A small tracked machine is hosed down after work. Its drive shafts leave the hull through bearing housings bolted inside the side walls. This part seals that joint.

- Housing flange: 100 mm diameter, with a 0.5 mm chamfer at its edge.
- Housing nose: 64 mm diameter, through a 64.3 mm hole in the 5 mm wall.
- Six M6 screws on an 84 mm circle, 60° apart, come from outside into the flange. Water can follow their threads to the joint.
- The sprocket tilts the housing with up to 250 Nm. The joint must stay stiff, and may take up no more than 0.5 mm when tight.
- Water, disinfectants, 0 to 40 °C.
- 240 a year.

The joint has to seal round the nose and round each screw, yet hardly give under 250 Nm. A thin flat sheet does both: 0.5 mm of EPDM, squeezed to about 0.4 mm. EPDM stands water and common disinfectants.

The ring is 99 mm outside, so it ends where the flange's chamfer begins. Its 65 mm bore clears the nose by 0.5 mm all round and can't be caught in the wall's hole. Six 6.6 mm holes take the screws. They leave 6.2 mm of rubber toward the nose and 4.2 mm toward the rim, so each screw is enclosed by a sealing land.

At 240 a year it is laser-cut from sheet, without a die.

CAD program (CadQuery, mm):

```python
"""Housing gasket."""

import math
import cadquery as cq

CLEAR = {3: 3.4, 4: 4.5, 5: 5.5, 6: 6.6, 8: 9, 10: 11, 12: 12.5}  # holes for screws
LEAD = 0.5  # lead-in chamfer
HOUSING_D = 100
NOSE_D = 64
HOUSING_BOLT_R = 42
HOUSING_GASKET_T = 0.5


def polar(r, angle):
    return r * math.cos(math.radians(angle)), r * math.sin(math.radians(angle))


HOUSING_BOLTS = [polar(HOUSING_BOLT_R, 60 * k) for k in range(6)]


def make_housing_gasket():
    return (
        cq.Workplane("XY")
        .circle(HOUSING_D / 2 - LEAD)
        .circle(NOSE_D / 2 + LEAD)
        .pushPoints(HOUSING_BOLTS)
        .circle(CLEAR[6] / 2)
        .extrude(HOUSING_GASKET_T)
    )


result = make_housing_gasket()
```
